Long wall of a soil box that is spun to 200 g full of dry sand, 370 mm deep. The sand pushes outward with nothing at the top and 0.58 MPa at the foot. The wall may bow 0.5 mm at most. Every kilogram counts against the payload.

Datum: the middle of the wall's foot, on its inner face. The end walls are 30 mm thick and 370 high; they butt against this face, with their outer faces 930 mm apart. They have six M10 threads at each end, at heights from 35 to 335 in steps of 60. The floor plate is drilled for M10 every 110 mm from -385 to 385, and a frame on top at ±130 and ±390, all 30 mm out from the inner face. Lifting eyes M16 go in from above at ±200 on the same line. Heads of the box's holding bolts begin 88 mm out. Six a year.

Stiffness sets the thickness. Taken as a strip clamped at the foot, a 60 mm aluminium wall bows 0.58 x 370⁴ / (30 x 70,000 x 18,000) = 0.29 mm at the top. The screwed foot gives a little, so I expect about 0.4 mm, to be tested. A 40 mm wall would bow 3.4 times as much and fail. Steel of equal stiffness would be 42 mm thick but weigh twice the 56 kg. The wall is 930 x 370 mm, sawn from 60 mm flat bar, so both large faces stay as supplied. Twelve plain 11 mm holes take long screws into the end walls. Eight M10 threads in the foot and four in the top meet the floor and the frame, and two M16 threads, 31 mm deep, take the eyes. All edge threads lie in the middle of the thickness. The aluminium stays bare.

CAD program (build123d, mm):

```python
"""Container side, drawn lying flat: y runs up the wall from its foot, and z outward from its inner face."""

import math
from collections import namedtuple
from functools import cache
from build123d import *

DOWN = (0, 0, -1)
BOX_X = 465
BOX_H = 370
BOX_SIDE_T, BOX_END_T = 60, 30  # full of sand at 200 g the long walls should bow about 0.4, to be tested
COARSE = {3: 0.5, 4: 0.7, 5: 0.8, 6: 1, 8: 1.25, 10: 1.5, 12: 1.75, 16: 2, 20: 2.5, 24: 3, 30: 3.5}
TAP_DRILL = {8: 6.8, 12: 10.2}
Bore = namedtuple("Bore", "at along d depth tap tap_depth pitch ream sink", defaults=(0, 0, 0, 0, 0))


def drilled(places, along, d, depth, sink=0):
    return [Bore(at, along, d, depth, sink=sink) for at in places]


def tapped(places, along, size, length, pitch=None, depth=None):
    """Drilled three pitches past the thread, or on to depth as a passage. A hole that goes through is given a length beyond the far face."""
    core = size - pitch if pitch else TAP_DRILL.get(size, size - COARSE[size])
    pitch = pitch or COARSE[size]
    return [Bore(at, along, core, depth or length + math.ceil(3 * pitch), size, length, pitch) for at in places]


def seat(hole):
    """Where a screw's head bears at the mouth of this hole."""
    return Plane(origin=hole.at, z_dir=-Vector(hole.along)).location


def outline(corners, plane=Plane.XY):
    """A sketch through corners (u, v) or (u, v, radius)."""
    with BuildSketch(plane) as sketch:
        Polygon(*[c[:2] for c in corners], align=None)
        for u, v, *radius in corners:
            if radius:
                fillet(sketch.vertices().sort_by_distance((u, v, 0))[0], radius[0])
    return sketch.sketch


def half(points):
    return outline(points, Plane.XZ)


@cache
def hole_shape(d, depth, tap, tap_depth, pitch, ream, sink):
    r, wide = d / 2, (ream or tap or d) / 2
    mouth = [(sink / 2, 0), (wide, wide - sink / 2)] if sink else [(wide, 0)]
    step = [(wide, -(tap_depth or depth - 0.5)), (r, -(tap_depth or depth - 0.5))] if wide > r else []
    return Solid.revolve(half([(0, 0), *mouth, *step, (r, -depth), (0, -depth - 0.6 * r)]).face(), 360, Axis.Z)


def drill(*groups):
    add([seat(hole) * hole_shape(*hole[2:]) for group in groups for hole in group], mode=Mode.SUBTRACT)


def block(x, y, z, mode=Mode.ADD):
    with Locations((min(x), min(y), min(z))):
        Box(abs(x[1] - x[0]), abs(y[1] - y[0]), abs(z[1] - z[0]), align=(Align.MIN,) * 3, mode=mode)


def span(half_width):
    return -half_width, half_width


WALL_X = BOX_X - BOX_END_T / 2
SEAM_SCREWS = [35 + 60 * k for k in range(6)]
SIDE_SCREWS = (-390, -130, 130, 390)
SIDE_FOOT_SCREWS = range(-385, 386, 110)
BOX_EYES = span(200)


def edge_holes(foot, top, thickness):
    return tapped([(u, 0, thickness / 2) for u in foot], (0, 1, 0), 10, 24) + tapped([(u, BOX_H, thickness / 2) for u in top], (0, -1, 0), 10, 28)


BOX_SIDE_HOLES = {"seam": drilled([(x, y, BOX_SIDE_T) for x in span(WALL_X) for y in SEAM_SCREWS], DOWN, 11, BOX_SIDE_T + 1), "edges": edge_holes(SIDE_FOOT_SCREWS, SIDE_SCREWS, BOX_SIDE_T),
                  "eyes": tapped([(x, BOX_H, BOX_SIDE_T / 2) for x in BOX_EYES], (0, -1, 0), 16, 31)}


@cache
def make_container_side():
    with BuildPart() as side:
        block(span(BOX_X), (0, BOX_H), (0, BOX_SIDE_T))
        drill(*BOX_SIDE_HOLES.values())
    return side.part


result = make_container_side()
```
